A 140 g flow meter has to be carried on the front of a spray drone's chemical tank, whose upright polyethylene wall is only 2.8 mm thick and may not be pierced. Taking the wall's face as datum, the hoses from the pumps come straight up 16 mm in front of it, and the meter's ports lie 7 mm in front of its own back; its 2.5 mm flange, 62 mm wide and 66 high, has four screw holes at ±24 mm across and ±27 mm up and down. Vibration and landings at twice gravity load it, chemicals drip on it, and 600 are needed a year.

Since no screw may enter the tank, the threads need a piece of their own, joined to the wall without a hole. HDPE welds to the polyethylene tank and stands the same chemicals. The meter weighs under 3 N even at twice gravity, so the weld is lightly loaded.

The height follows from the hoses: 16 - 7 = 9 mm from wall to meter, so that they run straight into the ports. A solid block of that height would sink as it cools. Instead I mould a plate 62 x 68 mm and 2.5 thick, with four pillars 8 mm across.

Each pillar has a tapered 2.9 mm hole for a 3.5 mm thread-forming screw. The hole is 8 mm deep and stops 1 mm short of the tank, which leaves room for the 7 mm of a 9.5 mm screw that passes the flange. Everything draws one way from a flat mould.

CAD program (CadQuery, mm):

```python
"""Meter pad."""

import cadquery as cq

PILOT = {2.9: 2.3, 3.5: 2.8, 4.2: 3.3}  # holes for thread-forming screws


def grid(xs, ys):
    return [(x, y) for x in xs for y in ys]


METER_Z, METER_PAD, METER_SCREWS = (244, 280), 9, grid((-24, 24), (235, 289))

# Welded on the sump's front wall to carry the flow meter; z runs forward from the wall
places = [(y, z - sum(METER_Z) / 2) for y, z in METER_SCREWS]

plate = cq.Workplane("XY").rect(62, 68).extrude(2.5).edges("|Z").fillet(6)
posts = (
    cq.Workplane("XY")
    .workplane(offset=2)
    .pushPoints(places)
    .circle(8 / 2)
    .extrude(METER_PAD - 2, taper=1)
)
pilots = (
    cq.Workplane("XY")
    .workplane(offset=METER_PAD)
    .pushPoints(places)
    .circle((PILOT[3.5] + 0.1) / 2)
    .extrude(1 - METER_PAD, taper=0.6)
)

result = plate.union(posts).cut(pilots)
```
